Insulation is wanted between copper and iron in the slots of a small motor's stator: twelve slots to a motor, 7,200 pieces a year.

A slot, with the end insulators at both ends, is 29 mm long. In section it is 7.7 deep, 4.7 wide at the tooth tips and 8.8 wide at the floor, with 0.75 radii in the floor corners. It opens to the bore through a gap 2 mm wide, which must stay free for the winding needle. The wire, 0.39 over its enamel, lies against both walls and can also be pressed against the undersides of the tooth tips. Space is short: every tenth of a millimetre costs copper.

The winding is fed from a 565 V bus. A thermistor trips at 120 °C. Resin fills the slot afterwards.

Thin film takes the least copper space, so this is one strip of polyester, 0.25 mm thick, cut as a rectangle and folded hot. A moulded liner would need thicker walls.

It covers the floor and both walls. At the tooth tips it folds in again, and these lips run under the tips as far as the opening's edges. The wire therefore meets film wherever it could touch iron, and the 2 mm gap stays free. The outer radius is 0.75 at the floor, like the slot's, and 0.5 at the lips. At 29 mm it reaches the outer faces of both end insulators, so the coils meet no bare edge of the stack.

Polyester is good for 130 °C, only 10 °C above the trip. That is the price of a cheap, thin film, and it makes the thermistor essential.

The model, in CadQuery:

```python
"""Slot liner."""

from math import cos, radians, tan
import cadquery as cq

SLOTS, LAMINATIONS, LAMINATION_T = 12, 52, 0.5
STACK_L = LAMINATIONS * LAMINATION_T
TOOTH_W = 4.6
SLOT_OPENING = 2
SLOT_TOP = 17.6
SLOT_BOTTOM = 25.3
SLOT_R = 0.75
END_PLATE_T = 1.5
LINER_T, LIP_R = 0.25, 0.5
HALF_PITCH = 180 / SLOTS


def slot_half_width(x):
    """Half the width of a slot between parallel teeth, x out along its middle."""
    return x * tan(radians(HALF_PITCH)) - TOOTH_W / 2 / cos(radians(HALF_PITCH))


LINER_L = STACK_L + 2 * END_PLATE_T


def make_slot_liner():
    """Covers the slot's floor and walls, and with its lips the undersides of the tooth tips."""
    top, bottom, wall = SLOT_TOP + LINER_T, SLOT_BOTTOM - LINER_T, LINER_T / cos(radians(HALF_PITCH))
    side = [(SLOT_BOTTOM, slot_half_width(SLOT_BOTTOM), SLOT_R), (SLOT_TOP, slot_half_width(SLOT_TOP), LIP_R),
            (SLOT_TOP, SLOT_OPENING / 2, 0), (top, SLOT_OPENING / 2, 0),
            (top, slot_half_width(top) - wall, LIP_R - LINER_T), (bottom, slot_half_width(bottom) - wall, SLOT_R - LINER_T)]
    corners = side + [(x, -y, radius) for x, y, radius in side[::-1]]
    section = cq.Sketch().polygon([corner[:2] for corner in corners + corners[:1]])
    for x, y, radius in corners:
        if radius:
            section.reset().vertices(cq.selectors.NearestToPointSelector((x, y, 0))).fillet(radius)
    return cq.Workplane("XY").placeSketch(section.reset()).extrude(LINER_L)


result = make_slot_liner()
```
